Two arms of a window stay need a pivot pin that can be set by machine. There are four such joints per stay, or 800,000 a year. Starting from the outer face of a thin washer, the stack is:

- 0 to 0.3 mm: washer, 8 mm outside, 5.12 mm bore
- 0.3 to 3.4 mm: the turning arm with its flanged nylon bush, 5.12 mm bore
- 3.4 to 5.9 mm: the other arm, steel, with a 4.1 mm hole countersunk to 7.8 mm at 120 degrees on its far face

Another arm passes close behind that far face, so nothing may project there. In front of the washer there is 1.1 mm of room. The turning arm pulls sideways with up to 300 N. Setting must not squeeze the bush, and the joint lives in the rain.

A straight rivet would clamp the nylon as it is set. This one has a shoulder, 5 mm in diameter and 3.4 mm long, that seats on the steel of the fixed arm, so its length sets the pivot's end play.

The 4 mm tail passes through that arm and is spun into the countersink, flush at 5.9 mm. The head is 8 mm wide, to match the washer, and 1 mm high, which leaves 0.1 mm in front.

The load acts 1.85 mm from the fixed arm. It bends the tail with 300 x 1.85 / 6.3 = 88 MPa, which stainless 304 bears easily. Cold heading from wire suits the shape and the number.

The part in OpenSCAD (millimetres):

```openscad
// Pivot rivet.

$fn = 96;

ARM_T = 2.5;
GAP = 0.6;
HEAD_D = 8;
HEAD_H = 1;
EDGE_R = 0.3;
SHOULDER_D = 5;
TAIL_D = 4;
WASHER_T = 0.3;
SINK_D = 7.8;
SINK_ANGLE = 120;
PIVOT_GRIP = WASHER_T + ARM_T + GAP;

function shoulder(length) =
    [[SHOULDER_D / 2, 0], [SHOULDER_D / 2, length], [TAIL_D / 2, length]];

function flush_tail(z, sink_d) =
    [[TAIL_D / 2, z - (sink_d - TAIL_D) / 2 / tan(SINK_ANGLE / 2)], [sink_d / 2, z], [0, z]];

function head_edge() =
    [for (a = [-90 : 7.5 : 0])
        [HEAD_D / 2 - EDGE_R + EDGE_R * cos(a), -HEAD_H + EDGE_R + EDGE_R * sin(a)]];

shank = concat(shoulder(PIVOT_GRIP), flush_tail(PIVOT_GRIP + ARM_T, SINK_D));

module body() {
    rotate_extrude()
        polygon(concat([[0, -HEAD_H]], head_edge(), [[HEAD_D / 2, 0]], shank));
}

body();
```
